- A crawling toy turtle stands on four of these. They lift its body, carry it forward and set it down on skids.
- Datum: midway between two sockets in the bar that carries the foot, on the bar's outer face.
- Sockets: push fit for round 3 mm pegs, 3.5 mm deep, 6 mm apart along the body.
- The datum stays level and circles at 6 mm radius round a point 10 mm below the crank axle. The skids' undersides are 21.6 mm below that axle.
- The body must rise at least 3 mm.
- A cap, 6.2 mm across, is centred 10 mm above the datum and stands 3.1 mm out from the bar's face.
- Neighbouring foot: 36 mm along the body.
- Load: 3.7 N along the floor if a child holds the foot.
- One shape for all corners. 200,000 a year.

How far the foot reaches down decides the walk. Its sole lies 9.3 mm below the pegs, so at the lowest point it is 10 + 6 + 9.3 = 25.3 mm below the axle, and the body rises 3.7 mm off its skids.

The sole is 18.5 mm long and 1.5 mm thick. It runs 2.5 mm inward and 4.2 mm outward of the bar's face, so the foot doesn't stand on a 2 mm edge. Above it a plate narrows from 15 to 10.5 mm and ends 0.9 mm below the cap's rim.

Two pegs, 3 mm across and 3.3 mm long, stop the foot from turning. A held foot loads them with 3.7 x 9.3 / 6 = 5.7 N each way, under 1 MPa in shear.

It is injection moulded in ABS and parted at the inner face, with pegs on one side and plate on the other. Front and back are alike, so one shape fits every corner.

The part in CadQuery (millimetres):

```python
"""Turtle foot. Its two pegs point inward from Z = 0."""

import cadquery as cq

DRAFT = 1
LEAD_IN = 0.3
PEG_D = 3  # both pegs
LIMB_PEG_L = 3.3
PEG_PITCH = 6  # pegs stand in pairs, so that nothing turns on them
PLATE_T = 2
PAW_TOP, PAW_BOTTOM, PAW_TOP_W, PAW_BOTTOM_W, PAW_R, PAW_EDGE_R = 6, -7.8, 10.5, 15, 1.5, 0.6
SOLE_L, SOLE_T, SOLE_IN, SOLE_OUT = 18.5, 1.5, 2.5, 4.2

SOLE_Y = PAW_BOTTOM - SOLE_T / 2

flare = (
    cq.Sketch()
    .polygon([
        (-PAW_BOTTOM_W / 2, SOLE_Y),
        (PAW_BOTTOM_W / 2, SOLE_Y),
        (PAW_TOP_W / 2, PAW_TOP),
        (-PAW_TOP_W / 2, PAW_TOP),
        (-PAW_BOTTOM_W / 2, SOLE_Y),
    ])
    .vertices(">Y")
    .fillet(PAW_R)
)
foot = (
    cq.Workplane("XY")
    .placeSketch(flare)
    .extrude(PLATE_T, taper=DRAFT)
    .faces(">Z")
    .edges("not <Y")
    .fillet(PAW_EDGE_R)
)

sole = cq.Sketch().rect(SOLE_L, SOLE_T).vertices().fillet(0.5)
sole_plane = cq.Workplane("XY", origin=(0, SOLE_Y, 0))
sole_out = sole_plane.placeSketch(sole).extrude(SOLE_OUT, taper=DRAFT)
sole_in = sole_plane.placeSketch(sole).extrude(-SOLE_IN)

pegs = (
    cq.Workplane("XY")
    .pushPoints([(-PEG_PITCH / 2, 0), (PEG_PITCH / 2, 0)])
    .circle(PEG_D / 2)
    .extrude(-LIMB_PEG_L)
    .faces("<Z")
    .edges()
    .chamfer(LEAD_IN)
)

result = foot.union(sole_out).union(sole_in).union(pegs)
```
